Design the plain bearing for the rollers and idlers of a crawler. Two sit in each wheel, mirrored, and turn with it on a fixed shaft. That makes 3,600 a year.

Distances run outward from the wheel's middle. The hub's bore is 52 mm and ends in a shoulder at 52 mm. The shaft is 39.85 mm thick as far as 76 mm, where a fixed end face stands. Between shoulder and end face lies the seal, whose iron ring leaves 60 mm free inside. Oil fills the seal's space and must reach the shaft.

A bottom roller's bush takes up to 27 kN at about 125 rpm. An idler's takes 69.5 kN for a moment, in a blow. Side thrust of 5 kN must pass from the hub's shoulder to the end face, with a few tenths of a millimetre of play.

The bush carries load in two directions, so it gets a long flange. The body, 52.07 mm across, is pressed into the hub from 18 to 52 mm. The flange, 58 mm across, reaches on through the seal to 75.7 mm. Thrust runs from the shoulder through the flange to the end face, with 0.3 mm of play, and the seal's ring stays 1 mm clear.

Only the 33 mm inside the hub is well backed. There 27 kN gives 27,000 / (40 × 33) = 20 MPa, and the idler's blow 53 MPa. Phosphor bronze takes that on a steel shaft in oil, and forgives some grit.

It is turned from bar with a 40 mm bore. A 4 mm hole through the flange, 64 mm out, lets oil in from the seal's space. A broached groove, 4 mm wide and 1 mm deep, spreads it along the whole bore.

The part in OpenSCAD (millimetres):

```openscad
// Bush.

$fn = 96;

SEAL_W = 12;
JOURNAL_D = 40;
JOURNAL_END = 76;
SEAL_FACE = JOURNAL_END - SEAL_W;
BUSH_D = 52;
BUSH_PRESS = 0.07;
BUSH_START = 18;
BUSH_SEAT = SEAL_FACE - SEAL_W;
BUSH_FLANGE_D = 58;  // the flange reaches through the seal: side thrust goes from the hub's shoulder, through it, to the fixed end face
END_PLAY = 0.3;
OIL_GROOVE_W = 4;
OIL_GROOVE_TO = 21;
FILLER_D = 4;
LEAD_IN = 1;
eps = 0.01;

BUSH_END = JOURNAL_END - END_PLAY;
BUSH_OUTSIDE = [
    [BUSH_D / 2 - 0.5, BUSH_START],
    [(BUSH_D + BUSH_PRESS) / 2, BUSH_START + 2],
    [(BUSH_D + BUSH_PRESS) / 2, BUSH_SEAT],
    [BUSH_FLANGE_D / 2, BUSH_SEAT],
    [BUSH_FLANGE_D / 2, BUSH_END]
];
BUSH_INSIDE = [
    [JOURNAL_D / 2 + 0.5, BUSH_END],
    [JOURNAL_D / 2, BUSH_END - 0.5],
    [JOURNAL_D / 2, BUSH_START + LEAD_IN],
    [JOURNAL_D / 2 + LEAD_IN, BUSH_START]
];

module bush() {
    difference() {
        rotate_extrude()
            polygon(concat(BUSH_OUTSIDE, BUSH_INSIDE));

        // oil groove
        translate([0, -OIL_GROOVE_W / 2, 0])
            cube([OIL_GROOVE_TO, OIL_GROOVE_W, BUSH_END + eps]);

        // filler hole
        translate([0, 0, SEAL_FACE])
            rotate([0, 90, 0])
                cylinder(d = FILLER_D, h = BUSH_FLANGE_D / 2 + eps);
    }
}

bush();
```
